An upright shaft swings a flap-folding arm through 90° and back, up to 25 times a minute. Heights are from the top face of the 6 mm beam that carries it. A plastic bearing block with a 20.05 mm bore stands from 0 to 50. A lever hub sits at 50 to 70 and the arm's hub at 120 to 140. Both have 20 mm bores with 6 mm keyways to DIN 6885, in line with each other, and their own set screws. A standard 20 mm shaft collar, 14 wide, goes under the beam. The lever brings in up to 17 Nm, and the arm passes it on as up to 79 N at 212 mm from the axis. Paper dust is always present. Each machine has four, so 80 are needed a year.

With a collar below and set screws in both hubs, nothing needs a shoulder. So I keep one diameter from end to end: ground C45 bar at 19.96 mm, which runs in the bearing and slides into both hubs. It drops in from above, and turning is little more than cutting to length and chamfering the ends by 1 mm.

The shaft is 166 mm long, from 22 below the beam's face to 144 above it. That covers the collar underneath and leaves 4 mm over the upper hub.

Two seats for 6 × 6 × 28 keys are milled in line, 3.5 mm deep, centred at 65 and 125. Each key reaches past its hub on the open side, between the two hubs. Torsion is small: 16 × 17,000 / (π × 20³) = 11 MPa. The bearing and hub bores set the diameter, not strength.

The part in FreeCAD (millimetres):

```python
"""Tucker shaft."""

import FreeCAD as App
import Part
from FreeCAD import Vector

X = Vector(1, 0, 0)
KEYS = {14: (5, 5, 3), 20: (6, 6, 3.5), 25: (8, 7, 4), 30: (8, 7, 4), 35: (10, 8, 5), 40: (12, 8, 5)}  # DIN 6885: width, height, depth in the shaft
KEY_L = {14: 28, 20: 28, 25: 32, 30: 32, 40: 40}
FIT = 0.04  # a shaft is this much under the bore that it slides in
SIDE_TOP = 505
TUCKER_Z = 625
BUSH_H = 50
LEVER_T = 20
TUCKER_KEYS = (BUSH_H + 15, TUCKER_Z - SIDE_TOP + LEVER_T - 15)


def steps(start, d, length, edge=0.5):
    """Half the section of a turned piece: from start along z, with chamfered ends."""
    r, end = d / 2, start + length
    points = [(0, start), (r - edge, start), (r, start + edge), (r, end - edge), (r - edge, end), (0, end), (0, start)]
    return Part.Face(Part.makePolygon([Vector(x, 0, z) for x, z in points]))


def keyseats(d, *places):
    """Seats for parallel keys on the +x side of a shaft along z, DIN 6885."""
    width, _, depth = KEYS[d]
    x, r = d / 2 - depth, width / 2
    h = KEY_L[d] / 2 - r
    seats = []
    for z in places:
        slot = Part.Wire([
            Part.LineSegment(Vector(x, r, z - h), Vector(x, r, z + h)).toShape(),
            Part.Arc(Vector(x, r, z + h), Vector(x, 0, z + h + r), Vector(x, -r, z + h)).toShape(),
            Part.LineSegment(Vector(x, -r, z + h), Vector(x, -r, z - h)).toShape(),
            Part.Arc(Vector(x, -r, z - h), Vector(x, 0, z - h - r), Vector(x, r, z - h)).toShape(),
        ])
        seats.append(Part.Face(slot).extrude(X * depth))
    return seats


def make_tucker_shaft():
    # Upright shaft of a flap tucker
    section = steps(-22, 20 - FIT, TUCKER_Z + LEVER_T + 26 - SIDE_TOP, edge=1)
    part = section.revolve(Vector(0, 0, 0), Vector(0, 0, 1), 360)
    for seat in keyseats(20, *TUCKER_KEYS):
        part = part.cut(seat)
    return part


result = make_tucker_shaft()
Part.show(result)
```
